I need the outer face of a door on a benchtop imaging cabinet. Heights are from the bench, widths from the centre line, depths forward of the cabinet's seam plane, in mm.

It covers a steel plate whose front is 8.2 forward. The plate spans heights 272.5 to 645.5 and is 191.5 to each side at height 380, with sides bowed at 945 radius. The surrounding opening runs from 266 to 652, 198 to each side at 380, bowed at 950. Hinge parts behind the skin reach 49 forward. Six screws from behind the plate hold the skin, in separate ABS blocks bonded inside its walls: two at the top, 110 to each side, and two on each side wall, at heights 335 and 505.

The door turns 98 degrees about a vertical axis 176 left and 44 forward. Fixed hinge arms, 2.66 thick with undersides at 295 and 465, then cross its left wall up to 21 forward. A gloved hand pulls with up to 40 N at the right edge. It gets wiped with ethanol. 1,500 a year.

The skin has to hide the plate and hinges, give a gloved grip and let two fixed arms through. It carries only the hand's pull, so a shell is enough. At 1,500 a year I vacuum form it in ABS V0 and rout the openings, which avoids a large injection tool.

Forming sets the shape: one 3 mm wall, 2 degrees of draft and 7 mm outer edges. The faces are crowned so that they don't look or feel slack. The outline leaves 2 mm to the opening all round. On the centre line the main face is set 65 forward, with a centre band at 70. The crown lowers it towards the sides: over the lower hinge its inside is 49.8 forward, which clears the hinge by only 0.8 mm.

At the right edge a pad rises 10.5 above the main face, which with the crown puts it about 64 to 68 forward. Behind it a 100 x 22 opening in the side wall takes gloved fingers. In the left wall two notches, 7 wide and reaching 22 forward, clear the arms by about 2 mm above and below and 1 mm in depth. The rim is trimmed 6 forward of the seam.

The part in CadQuery (millimetres):

```python
"""Door skin, drawn lying on its back: x across from the centre line, y up from the bench, z forward of the seam."""

import math
import cadquery as cq

WALL = 3
DRAFT = 2
RIM = 6
CROWN_ACROSS, CROWN_UP, CROWN_AT = 1500, 5000, 430  # every face is crowned both ways
DOOR = 65
SPINE = 70
GRIP = 75.5
EDGE = 7
CORNER = 12
DOOR_LOW = 268
DOOR_HIGH = 650
(DOOR_HALF, DOOR_WAIST, DOOR_R), (SPINE_HALF, SPINE_WAIST, SPINE_R) = (196, 380, 950), (79, 390, 3500)  # bowed edges: half width, where, radius
GRIP_SPAN = (348, 498)
GRIP_WINDOW = (100, 22, 46.5)
THICK = 2.66
HINGE_Z = (295, 465)
NOTCH = (7, 22)


def polar(centre, radius, angle):
    return (centre[0] + radius * math.cos(angle), centre[1] + radius * math.sin(angle))


def arc(centre, radius, a0, a1):
    """Start, middle and end of an arc."""
    return [polar(centre, radius, a) for a in (a0, (a0 + a1) / 2, a1)]


def curve(half, waist, radius, z0, z1, inset):
    """A bowed edge with its rounded corners, as arc ends and the middles between them."""
    centre = (half - radius, waist)
    reach = radius - CORNER
    low = math.asin((z0 + CORNER - waist) / reach)
    high = math.asin((z1 - CORNER - waist) / reach)
    lower = arc(polar(centre, reach, low), CORNER - inset, -math.pi / 2, low)
    bow = arc(centre, radius - inset, low, high)
    upper = arc(polar(centre, reach, high), CORNER - inset, high, math.pi / 2)
    return lower + bow[1:] + upper[1:]


def outline(*runs):
    """A closed profile through runs of arcs, with straight lines between the runs."""
    path = cq.Workplane("XY").moveTo(*runs[0][0])
    for k, run in enumerate(runs):
        if k:
            path = path.lineTo(*run[0])
        for middle, end in zip(run[1::2], run[2::2]):
            path = path.threePointArc(middle, end)
    return path.close()


def both(half):
    return outline(half, [(-x, y) for x, y in reversed(half)])


def grip_outline(inset):
    low, high = GRIP_SPAN
    r = 30
    return outline(
        curve(DOOR_HALF - 1.5, DOOR_WAIST, DOOR_R, low, high, inset),
        arc((137 + r, high - r), r - inset, math.pi / 2, math.pi),
        arc((137 + r, low + r), r - inset, math.pi, 3 * math.pi / 2),
    )


def crown(height, inset):
    """A section swept up the product along the crown."""
    radius, reach = CROWN_ACROSS - inset, 400
    shoulder = height - CROWN_ACROSS + math.sqrt(radius**2 - reach**2)
    axis = height - CROWN_UP
    return (
        cq.Workplane("XZ", origin=(0, CROWN_AT, 0))
        .moveTo(reach, -99)
        .lineTo(reach, shoulder)
        .threePointArc((0, height - inset), (-reach, shoulder))
        .lineTo(-reach, -99)
        .close()
        .revolve(16, (0, axis, 0), (1, axis, 0))
        .rotate((0, CROWN_AT, axis), (1, CROWN_AT, axis), -8)
    )


def level(profile, height, inset):
    """One raised level of a cover: drafted, crowned and rounded. An inset of WALL gives its inside."""
    return (
        profile
        .extrude(height + 1, taper=DRAFT)
        .intersect(crown(height, inset))
        .faces("%TORUS")
        .edges()
        .fillet(EDGE - inset)
    )


def door_form(inset):
    door = both(curve(DOOR_HALF, DOOR_WAIST, DOOR_R, DOOR_LOW, DOOR_HIGH, inset))
    spine = both(curve(SPINE_HALF, SPINE_WAIST, SPINE_R, DOOR_LOW, DOOR_HIGH, inset))
    return (
        level(door, DOOR, inset)
        .union(level(spine, SPINE, inset))
        .union(level(grip_outline(inset), GRIP, inset))
    )


grip_opening = (
    cq.Workplane("YZ", origin=(180, sum(GRIP_SPAN) / 2, GRIP_WINDOW[2]))
    .rect(GRIP_WINDOW[0], GRIP_WINDOW[1])
    .extrude(20)
    .edges("|X")
    .fillet(5)
)
notches = (
    cq.Workplane("YZ", origin=(-200, 0, 0))
    .pushPoints([(z + THICK / 2, (NOTCH[1] - 2) / 2) for z in HINGE_Z])
    .rect(NOTCH[0], NOTCH[1] + 2)
    .extrude(20)
    .edges("|X")
    .fillet(3)
)
below_rim = cq.Workplane("XY", origin=(0, CROWN_AT, 0)).box(500, 500, 2 * RIM)

result = (
    door_form(0)
    .cut(door_form(WALL))
    .cut(below_rim)
    .cut(grip_opening)
    .cut(notches)
)
```
